A hand-operated angle valve shuts off vacuum or nitrogen behind an oven's front panel. This is its body. Heights count down from the face where the bonnet seals.

- Bonnet: M20 x 1.5, reaching 10.3 mm in, sealed by a copper ring of 26 mm outside diameter.
- A plastic disc closes the passage. It has a 90 degree cone from 13 down to 9 mm in diameter. Shut, the cone's 13 mm edge stands 35.25 mm down; it lifts 4 mm. The stem above it is 13 mm thick.
- Two G3/8 fittings with 8 mm of thread and face seals. One is in line with the stem, seating 54 mm down. The other is square to it, 25 mm down, seating 24 mm from the axis.
- Passage at least 9 mm throughout.
- Closing force up to 940 N; 1 bar either way; indoors.
- 300 a year.

All the work is in holes that must line up, so I mill the body from brass C360 bar. It cuts cleanly, gives a smooth seat and stays bare. A casting would need a pattern and the same machining.

The block is 28 x 38 x 54 mm. The width holds the 26 mm copper ring and leaves 4 mm of wall round the M20 thread.

Below the thread is a chamber of 18.5 mm. Round the 13 mm stem it leaves 136 mm², nearly twice the 71 mm² of the 9.5 mm bores, so it doesn't throttle the flow. At 36 mm down a 90 degree cone narrows from 11.5 mm to the bore. This makes a seat only 1 mm deep, which the plastic disc can press tight with little force. Disc and seat have the same angle, and so centre each other.

Both ports have 10 mm of G3/8 thread with a run-out behind it. The in-line port stops 4.5 mm short of the seat's lower edge.

The part in CadQuery (millimetres):

```python
"""Valve body. An angle valve: the bonnet's face is on z = 0, one G3/8 port behind the seat and one toward -y."""

import cadquery as cq

BONNET_D = 20
VALVE_W, VALVE_DROP, VALVE_L, VALVE_SEAT, VALVE_SIDE = 28, 24, 54, 36, 25
VALVE_ROOM, VALVE_THREAD, VALVE_BORE, VALVE_CONE = 18.5, 13, 9.5, 11.5  # the seat is a cone of 90 degrees
G38 = 16.66
G38_CORE = 15.5
G38_THREAD = 10
G38_DRILL = 12.5


def turned(*profile):
    """A solid round z from (diameter, z) corners."""
    return (
        cq.Workplane("XZ")
        .polyline([(d / 2, z) for d, z in profile])
        .close()
        .revolve(360, (0, 0), (0, 1))
    )


seat = [(VALVE_ROOM, -VALVE_SEAT), (VALVE_CONE, -VALVE_SEAT), (0, -VALVE_SEAT - VALVE_CONE / 2)]
room = [(0, 0), (BONNET_D, 0), (BONNET_D, -VALVE_THREAD), (VALVE_ROOM, -VALVE_THREAD), *seat]
port = [(0, 0), (G38, 0), (G38, G38_THREAD), (G38_CORE, G38_THREAD), (G38_CORE, G38_DRILL), (VALVE_BORE, G38_DRILL), (VALVE_BORE, VALVE_DROP), (0, VALVE_DROP)]

rear_port = turned(*port).translate((0, 0, -VALVE_L))
side_port = turned(*port).rotate((0, 0, 0), (1, 0, 0), -90).translate((0, -VALVE_DROP, -VALVE_SIDE))

body = (
    cq.Workplane("XY")
    .center(0, (VALVE_W / 2 - VALVE_DROP) / 2)
    .rect(VALVE_W, VALVE_W / 2 + VALVE_DROP)
    .extrude(-VALVE_L)
    .cut(turned(*room))
    .cut(rear_port)
    .cut(side_port)
)

result = body
```
